Small circuit boards ride on the links of a camera gimbal and need a housing. I want one part that serves as lid and as base: two of them close round a board, or one covers a board that lies flat on its link. With seven in each gimbal, that makes 3,500 a year.

The board is 36 x 30 x 1.6 mm with 2 mm corners. Two M2.5 screws pass through it at 14 mm either side of its centre, along its length, and on into the link. Keep 5 mm free above the board. Cables up to 2.4 mm thick leave at both short ends, centred 8 mm off the middle line.

The board's driver runs hot: reckon with up to 110 °C where the screws clamp it. It must be light, and shouldn't crack in a knock.

The heat at the screws rules out ABS, which softens at about 100 °C. Glass-filled nylon, PA6-GF30, holds its clamp there, and 3,500 a year pay for a small mould.

The half is a tray of 40 x 34 x 8 mm with 1.5 mm walls, which leaves about 0.5 mm round the board. Sides lean 1.5° and the roof's edge is rounded, so it leaves a plain two-part mould that splits at the rim.

Two hollow bosses take the screws. They stop 0.8 mm short of the rim, half the board's thickness, so two halves meet at their rims just as the bosses grip the board. Above the board 5.7 mm stay free.

Each short end has a notch from 5 to 11 mm off the middle line, open at the rim. Cables are laid in before the box is closed, with their plugs on.

The part in build123d (millimetres):

```python
"""Box half. Its bosses hold a board against a second half, or against a link."""

import math
from build123d import *

BOX = (40, 34, 8)
BOX_WALL = 1.5
BOX_BOLTS = [(-14, 0), (14, 0)]
BOARD_T = 1.6
BOX_NOTCH = [(5, -1), (11, -1), (10.5, 4.5, 1.5), (5.5, 4.5, 1.5)]  # for the cables
CUT = Mode.SUBTRACT


def outline(points, plane=Plane.XY):
    """A face through corners (x, y) or (x, y, radius)."""
    edges, corners = [], []
    for before, here, after in zip(points[-1:] + points[:-1], points, points[1:] + points[:1]):
        p, radius = Vector(here[:2]), here[2] if len(here) > 2 else 0
        a, b = (Vector(before[:2]) - p).normalized(), (Vector(after[:2]) - p).normalized()
        half = math.radians(a.get_angle(b)) / 2
        back = radius / math.tan(half)
        corners.append((p + a * back, p + (a + b).normalized() * (radius / math.sin(half) - radius) if radius else None, p + b * back))
    for (start, middle, end), following in zip(corners, corners[1:] + corners[:1]):
        if middle is not None:
            edges.append(Edge.make_three_point_arc(start, middle, end))
        edges.append(Edge.make_line(end, following[0]))
    face = Face(Wire(edges))
    return plane * (face if face.normal_at().Z > 0 else -face)


def tapered(radius, low, high, draft=1):
    """A round boss or core pin that narrows upward; with a negative draft it widens."""
    return Solid.make_cone(radius, radius - (high - low) * math.tan(math.radians(draft)), high - low, Plane.XY.offset(low))


def box_block(inset=0):
    with BuildPart() as block:
        with BuildSketch():
            RectangleRounded(BOX[0] - 2 * inset, BOX[1] - 2 * inset, 3.5 - inset)
        extrude(amount=BOX[2] - inset, taper=1.5)
        fillet(block.edges().group_by(Axis.Z)[-1], 2 - inset)
    return block.part


with BuildPart() as half:
    add(box_block())
    add(box_block(BOX_WALL), mode=CUT)
    extrude(outline(BOX_NOTCH, Plane.YZ), amount=BOX[0], both=True, mode=CUT)
    with Locations(*BOX_BOLTS):
        add(tapered(2.6, BOARD_T / 2, BOX[2] - 1, -1))
        add(tapered(1.45, 0, BOX[2], 0.6), mode=CUT)

result = half.part
```
